Two plastic covers close the sides of an indoor hoist against dust and splashes. Each needs a seal between its rim and a flat, painted aluminium plate.

- Rim: 3 mm wide. Its outer edge follows these corners (u,v, radius in mm): (-45,0,28) (-45,349,20) (-140,384,40) (-208,384,30) (-235,360,20) (-375,360,16) (-375,140,14) (-250,140,20) (-250,27,25) (-223,0,25).
- Five screws on fixed standoffs hold the rim 2.7 mm from the plate.
- The cover is thin and formed from sheet, so its rim isn't perfectly flat. The seal must take that up without bending it.
- It must stay in place when the cover is off for service.
- It has to suit the left and the right side.
- 300 a year.

The standoffs fix the gap, so thickness decides how hard the seal is squeezed. Foam 4 mm thick is pressed to 2.7 mm, about a third. That leaves some spring for an uneven rim, and soft foam doesn't bend the cover between its screws. It must be closed-cell foam, such as soft EPDM sponge: open cells pressed by only a third would soak up splashes and let them through.

The strip is 6 mm wide, twice the rim's width, and its outer edge follows the cover's. The rim still lands on foam if the cover sits a millimetre or two further in.

It is one closed ring, so there is no joint to leak at a corner. Die-cutting suits a flat ring with ten rounded corners and needs only a cheap steel-rule tool. The foam is self-adhesive on one face and stays on the plate when the cover comes off. The same cut serves both sides, with the adhesive on the other face.

The part in CadQuery (millimetres):

```python
"""Cover gasket."""

import cadquery as cq

HOIST_REAR, HOIST_STEP, HOIST_WAIST, HOIST_ROOF, HOIST_TOP = -375, -250, 140, 360, 384
HOIST_BACKS = [(-140, HOIST_TOP, 40), (-208, HOIST_TOP, 30), (-235, HOIST_ROOF, 20), (HOIST_REAR, HOIST_ROOF, 16),
               (HOIST_REAR, HOIST_WAIST, 14), (HOIST_STEP, HOIST_WAIST, 20), (HOIST_STEP, 27, 25), (-223, 0, 25)]
COVER_FRONT, COVER_BROW = -45, 349
COVER_OUTLINE = [(COVER_FRONT, 0, 28), (COVER_FRONT, COVER_BROW, 20), *HOIST_BACKS]
GASKET_W = 6
GASKET_T = 4


def outline(points):
    """A closed wire through corners (x, y); the third number rounds the corner."""
    wire = cq.Wire.makePolygon([cq.Vector(x, y, 0) for x, y, _ in points], close=True)
    for x, y, size in points:
        place = cq.Vector(x, y, 0)
        corner = min(wire.Vertices(), key=lambda v: (v.Center() - place).Length)
        wire = wire.fillet2D(size, [corner])
    return wire


cover = outline(COVER_OUTLINE)
opening = cq.Workplane("XY").add(cover).toPending().offset2D(-GASKET_W).extrude(GASKET_T)
gasket = cq.Workplane("XY").add(cover).toPending().extrude(GASKET_T).cut(opening)

result = gasket
```
